- Purpose: support one end of a beam's front cover from the column beside it.
- Datum: the corner where the column's inner face meets the plane of the cover's back, at the beam's mid-height.
- Column: M3 threads 4 mm behind the cover's back, 45 mm above and below the middle.
- Cover: one M3 screw, 26 mm from the column and 30 mm above the middle.
- A moving carriage passes behind, its face 8.8 mm from the cover's back. Its arms pass 68 mm above and below the middle.
- Load: a leaning hand, 150 N towards the carriage, at worst all on one post.
- One at each end of the beam, preferably identical; 800 a year.

The carriage leaves 8.8 mm, so the post is a flat bar 8 mm thick, with 0.8 mm to spare. It is 30 mm wide and 110 mm high, sawn from 6063-T6 bar, drilled and tapped in a jig, and anodised.

Two 3.4 mm holes run through the full 30 mm width for long M3 screws into the column, leaving 2.3 mm of metal on each side. The cover's screw doesn't carry the push: the cover presses on the post's face, at worst on its free edge. There 150 N at 30 mm gives 4,500 N mm. The post tips about its rear edge, 4 mm from the screws, so they share 1,125 N, about 560 N each.

The cover needs only one thread, but the post has two, 30 mm above and below the middle. Turned upside down, the same piece then fits the other column.

CAD program (build123d, mm):

```python
"""Fascia post. Its corner is the origin: its face lies behind the fascia, its edge on a column."""

from build123d import *

CLEAR = {3: 3.4, 4: 4.5, 5: 5.5, 6: 6.6, 8: 9}
WIDTH = 470
COLUMN_T = 35
SPAN = WIDTH - 2 * COLUMN_T
FASCIA_SCREW = (174, 30)
BRACKET_H = 110
BRACKET_HOLE = (8.3, 45)
POST_W, POST_T = 30, 8  # the fascia's posts, flat enough for the carriage to pass behind them
RIGHT = (1, 0, 0)
FORE = (0, -1, 0)
HANG = (Align.CENTER, Align.CENTER, Align.MAX)


def facing(points, out):
    """A place at each point, its z pointing out of the metal."""
    return [Plane(point, z_dir=out).location for point in points]


def block(x, y, z, mode=Mode.ADD):
    with Locations((sum(x) / 2, sum(y) / 2, sum(z) / 2)):
        Box(abs(x[1] - x[0]), abs(y[1] - y[0]), abs(z[1] - z[0]), mode=mode)


def drill(places, d, depth):
    with Locations(*places):
        Cylinder(d / 2, depth, align=HANG, mode=Mode.SUBTRACT)


def front_view(points, y):
    """Places on a face that looks forward, with their x to the right."""
    return [Plane((x, y, z), x_dir=RIGHT, z_dir=FORE).location for x, z in points]


BRACKET_NUTS = [(FASCIA_SCREW[0] - SPAN / 2, s * FASCIA_SCREW[1]) for s in (-1, 1)]

with BuildPart() as post:
    block((-POST_W, 0), (0, POST_T), (-BRACKET_H / 2, BRACKET_H / 2))
    drill(front_view(BRACKET_NUTS, 0), 3, POST_T)
    drill(facing([(0, POST_T / 2, s * BRACKET_HOLE[1]) for s in (-1, 1)], RIGHT), CLEAR[3], POST_W)

result = post.part
```
